The carrying grip of a pool robot is a hollow loop, open underneath, and this piece closes it where the fingers pull up with as much as 150 N. The opening's edge rises forward from z 178 at y −123, where the grip's two feet meet the robot's shell, through z 197 at y −142 to z 225 at y −196 (mm, z up from the ground and y rearward from the robot's middle). The piece must clear the shell, and inside the hollow four 6.2 mm bosses for 2.9 mm screws end at x ±20, y −180, z 230 and x ±66, y −152, z 214. Wet hands, sun and chlorine are normal; plan for 30,000 a year.

Fingers push this piece upward, into the grip. If it bears on the four bosses, the load goes through them in compression and the screws only keep it from dropping out. The fingers pull at the grip's middle, close to the front pair, so those two take nearly all of it: 150/2 = 75 N on each ring of about 21 mm², or 3.6 MPa, which ASA bears easily.

So it is a 3.2 mm strip that follows the opening's curve, with four cups rising about 12 mm inside the hollow to meet the boss ends. Each cup is open from below and swallows its screw head, which keeps the heads away from the fingers. The strip's edge sits 0.5 mm inside the grip's outer skin, so a small mismatch doesn't make a sharp step. The strip's own lower edges are rounded to 1.5 mm: left sharp, the rear one would be a corner of about 55° that cuts into the fingers under 150 N. The mouths of the cups are rounded too, to 1 mm: the front pair open under the fingers, and the strip's slope would sharpen their front rims to about 65°.

ASA suits the sun and matches the grip. It is injection moulded, parted at the strip's sides along the widest line of the rounded edges, so that neither half of the mould is undercut and no flash lies on the underside, and fed on top of a cup, where the gate mark is hidden.

The part in CadQuery (millimetres):

```python
"""Handle liner."""

import math
import cadquery as cq

FINE_DRAFT = math.tan(math.radians(0.6))
SMALL_CLEAR = 3.4
SMALL_HEAD = 6.4
WHEEL, IDLER = cq.Vector(-148, 72), cq.Vector(194, 39)  # y and z of the robot's wheel axes; here they only set the slope below
LEAN = math.degrees(math.atan2(IDLER.y - WHEEL.y, IDLER.x - WHEEL.x))
FALL = math.tan(math.radians(-2 * LEAN))  # slope of the plane that the body in top() ends on below
SEAM = [(260, 131), (200, 133), (130, 137), (56, 142), (-20, 152), (-80, 164), (-110, 171), (-122, 174), (-125, 185), (-140, 196), (-165, 211), (-185, 221), (-230, 238)]
NOSE_ROWS = [
    (0, [(-240, 112), (-205, 119), (-182, 121), (-172, 124), (-171, 140), (-170, 158), (-168, 169), (-150, 176), (-128, 184), (-95, 197)]),
    (28, [(-240, 112), (-205, 119), (-182, 121), (-172, 124), (-171, 140), (-170, 158), (-168, 169), (-150, 175), (-128, 183), (-95, 196)]),
    (50, [(-240, 112), (-205, 119), (-182, 121), (-172, 124), (-171, 140), (-170, 157), (-165, 166), (-147, 172), (-127, 178), (-95, 192)]),
    (62, [(-240, 112), (-205, 119), (-184, 122), (-168, 126), (-160, 140), (-156, 153), (-150, 163), (-139, 169), (-124, 177), (-95, 194)]),
    (74, [(-240, 114), (-208, 122), (-190, 127), (-172, 134), (-158, 143), (-147, 153), (-139, 162), (-131, 170), (-122, 179), (-95, 198)]),
    (86, [(-240, 136), (-214, 139), (-196, 143), (-178, 148), (-162, 153), (-148, 159), (-138, 164), (-129, 171), (-121, 181), (-95, 202)]),
    (100, [(-240, 175), (-220, 176), (-202, 177), (-186, 178), (-171, 180), (-158, 182), (-146, 184), (-136, 188), (-124, 195), (-95, 212)]),
    (145, [(-240, 200), (-220, 201), (-202, 202), (-186, 203), (-171, 204), (-158, 205), (-146, 206), (-136, 208), (-124, 212), (-95, 225)]),
]
RIDGE, CROWN = [(-150, 178), (-125, 186), (-85, 193), (-40, 196), (10, 196), (54, 193), (110, 187), (165, 179), (215, 167)], 0.0021
TOP_ROWS = [  # foot on the seam (x, y), crest, back of the crest, valley
    ((0, -196), (0, -187, 250), (0, -168, 248), (0, -158, 174)),
    ((36, -196), (33, -187, 250), (28, -168, 248), (26, -157, 174)),
    ((66, -191), (62, -181, 248), (49, -165, 245), (45, -152, 172)),
    ((78, -162), (76, -158, 235), (60, -149, 231), (54, -137, 174)),
    ((93, -122), (88, -120, 215), (73, -116, 211), (63, -110, 178)),
    ((102, -72), (96, -70, 196), (84, -69, 194), (73, -67, 180)),
    ((105, -15), (99, -15, 185), (90, -15, 184), (78, -14, 182)),
    ((105, 45), (99, 45, 176), (90, 44, 178), (76, 40, 182)),
    ((102, 102), (94, 100, 171), (86, 97, 173), (72, 85, 179)),
    ((94, 156), (82, 147, 169), (75, 141, 171), (62, 122, 177)),
    ((82, 186), (67, 172, 168), (61, 165, 170), (51, 143, 177)),
    ((60, 202), (49, 186, 169), (45, 178, 171), (38, 154, 177)),
    ((34, 210), (28, 193, 171), (26, 185, 173), (21, 160, 178)),
    ((0, 210), (0, 194, 172), (0, 186, 174), (0, 161, 179)),
]
LINER_SCREWS, LINER_T = [(20, -180, 230, 245), (66, -152, 214, 228)], 3.2
EDGE_R, MOUTH_R = 1.5, 1  # the rounding of the strip's lower edges and of the cups' mouths, for the fingers
PUMP_Y = 8


def both_sides(spots):
    return [(side * x, *rest) for x, *rest in spots for side in (1, -1)]


def post(x, y, d, z0, z1, draft=FINE_DRAFT):
    """A round boss or core pin: d across at its tip z1, and wider by the draft toward its root z0."""
    return (
        cq.Workplane("XZ", origin=(x, y, 0))
        .polyline([(0, z0), (d / 2 + abs(z1 - z0) * draft, z0), (d / 2, z1), (0, z1)])
        .close()
        .revolve(360, (0, 0, 0), (0, 1, 0))
    )


def hole(x, y, d, z0, z1):
    return post(x, y, d, z0, z1, 0)


def faired(points, steps=2):
    """Points along the cubic B-spline of a control polygon, from its first point to its last."""
    p, out = [points[0] * 2 - points[1], *points, points[-1] * 2 - points[-2]], []
    for i in range(len(points) - 1):
        for k in range(steps + (i == len(points) - 2)):
            t = k / steps
            out.append((p[i] * (1 - t) ** 3 + p[i + 1] * (3 * t**3 - 6 * t * t + 4) + p[i + 2] * (-3 * t**3 + 3 * t * t + 3 * t + 1) + p[i + 3] * t**3) / 6)
    return out


def other_side(p):
    return cq.Vector(-p.x, p.y, p.z)


def level(table, y):
    """The faired height at y, from rows of (y, z)."""
    line = faired([cq.Vector(*row) for row in sorted(table)], 8)
    a, b = next(((a, b) for a, b in zip(line, line[1:]) if y <= b.x), line[-2:])
    return a.y + (b.y - a.y) * (y - a.x) / (b.x - a.x)


def roof_z(x, y):
    return level(RIDGE, y) - CROWN * x * x


def faired_rings(net, steps):
    """Half rings on the faired surface of a net of half rings, which begin and end on the centre plane."""
    rings = [faired([other_side(r[1]), *r, other_side(r[-2])])[2:-2] for r in net]
    return list(zip(*(faired(list(line), steps) for line in zip(*rings))))


def skin(rings, inset):
    """The loft through half rings and their mirror images, set in square to the surface; the end rings stay flat."""
    wires = []
    for i, ring in enumerate(rings):
        row = [other_side(ring[1]), *ring, other_side(ring[-2])]
        below, above = rings[max(i - 1, 0)], rings[min(i + 1, len(rings) - 1)]
        flat, points = (ring[-1] - ring[0]).cross(cq.Vector(1, 0, 0)).normalized(), []
        for j, p in enumerate(ring):
            out = (row[j + 2] - row[j]).normalized().cross((above[j] - below[j]).normalized()).normalized()
            if i in (0, len(rings) - 1):
                out = cq.Vector(0, 0, 1) if i and out.z > 0.9 else out - flat * out.dot(flat)
            points.append(p - out * inset)
        half = cq.Edge.makeSpline(
            points,
            tangents=[cq.Vector(points[1].x, 0, 0), cq.Vector(-points[-2].x, 0, 0)],
            parameters=list(range(len(points))),
            scale=False,
        )
        wires.append(cq.Wire.assembleEdges([half, half.mirror("YZ")]))
    return cq.Solid.makeLoft(wires)


def top_rings():
    lines, eye_z = [], roof_z(0, PUMP_Y)
    for (x, y), crest, back, valley in TOP_ROWS:
        foot, crest, back, valley = cq.Vector(x, y, level(SEAM, y)), cq.Vector(crest), cq.Vector(back), cq.Vector(valley)
        wall = (crest - foot).normalized()
        sole = foot - wall * ((foot.z + FALL * y - 125) / (wall.z + FALL * wall.y))
        dome = [cq.Vector(valley.x * k, PUMP_Y + (valley.y - PUMP_Y) * k) for k in (0.8, 0.55, 0.33)]
        eye = (dome[-1] - cq.Vector(0, PUMP_Y)).normalized() * 14 + cq.Vector(0, PUMP_Y, eye_z)
        lines.append([sole, foot, crest - wall * 9, crest, back, back + (valley - back) * 0.3, back + (valley - back) * 0.7 - cq.Vector(0, 0, (back.z - valley.z) * 0.2), valley,
                      *(cq.Vector(p.x, p.y, roof_z(p.x, p.y)) for p in dome), eye])
    return faired_rings(list(zip(*lines)), 3)


def top(inset=0.0):
    """Handle, deck and lid as one body: a dome with a rim that rises toward the front."""
    return cq.Workplane(obj=skin(top_rings(), inset))


def scoop(inset=0.0):
    """The room over the robot's shell, under and in front of the grip; a negative inset keeps clear of the shell."""
    net = [[cq.Vector(x, y, z) for y, z in row] for x, row in NOSE_ROWS]
    net = [[other_side(p) for p in row] for row in net[:0:-1]] + net
    grid, wires = list(zip(*(faired(list(line)) for line in zip(*(faired(row) for row in net))))), []
    for i, row in enumerate(grid):
        points = []
        for j, p in enumerate(row):
            sideways = grid[i + 1][j] - grid[i - 1][j] if 0 < i < len(grid) - 1 else cq.Vector(1, 0, 0)
            points.append(p - sideways.cross(row[min(j + 1, len(row) - 1)] - row[max(j - 1, 0)]).normalized() * inset)
        corners = [points[-1], cq.Vector(row[0].x, -95, 280), cq.Vector(row[0].x, -240, 280), points[0]]
        wires.append(cq.Wire.assembleEdges([
            cq.Edge.makeSpline(points, parameters=list(range(len(points)))),
            *(cq.Edge.makeLine(a, b) for a, b in zip(corners, corners[1:])),
        ]))
    return cq.Workplane(obj=cq.Solid.makeLoft(wires))


def over_seam(lift=0.0):
    """All that lies above the seam, which is the line of the opening's edge."""
    line = faired([cq.Vector(y, z) for y, z in SEAM], 3)
    line = [p + (line[min(i + 1, len(line) - 1)] - line[max(i - 1, 0)]).cross(cq.Vector(0, 0, 1)).normalized() * lift for i, p in enumerate(line)]
    return (
        cq.Workplane("YZ", origin=(-200, 0, 0))
        .spline(line)
        .lineTo(-330, line[-1].y)
        .lineTo(-330, 400)
        .lineTo(330, 400)
        .lineTo(330, line[0].y)
        .close()
        .extrude(400)
    )


def cup_bore(x, y, joint, mouth, d):
    """The counterbore from below under a screwed joint."""
    return post(x, y, d, mouth, joint - 2.4)


def underside(body):
    """The strip's lower face, which the fingers pull on."""
    return body.faces("%EXTRUSION").faces("<Z")


front = cq.Workplane("XY", origin=(-110, -210, 170)).box(220, 92, 70, centered=False)
pocket = (
    cq.Workplane("XY", origin=(0, -116, 165))
    .placeSketch(cq.Sketch().rect(114, 60).vertices().fillet(14))
    .extrude(50, taper=math.degrees(math.atan(0.1)))
)

liner = (
    top(0.5)
    .intersect(front)
    .cut(pocket)
    .intersect(over_seam(-LINER_T))
    .cut(over_seam())
    .intersect(scoop(-0.3))
)
liner = underside(liner).edges().filter(lambda e: e.Center().y < -135).fillet(EDGE_R)  # front and rear; the two ends face the shell

for x, y, joint, _ in both_sides(LINER_SCREWS):
    liner = (
        liner.union(post(x, y, SMALL_HEAD + 3.8, joint - 20, joint).intersect(over_seam(-LINER_T / 2)))
        .cut(cup_bore(x, y, joint, joint - 22, SMALL_HEAD))
        .cut(hole(x, y, SMALL_CLEAR, joint - 4, joint + 1))
    )

mouths = [edge for mouth in underside(liner).val().innerWires() for edge in mouth.Edges()]
liner = liner.newObject(mouths).fillet(MOUTH_R)

result = liner
```
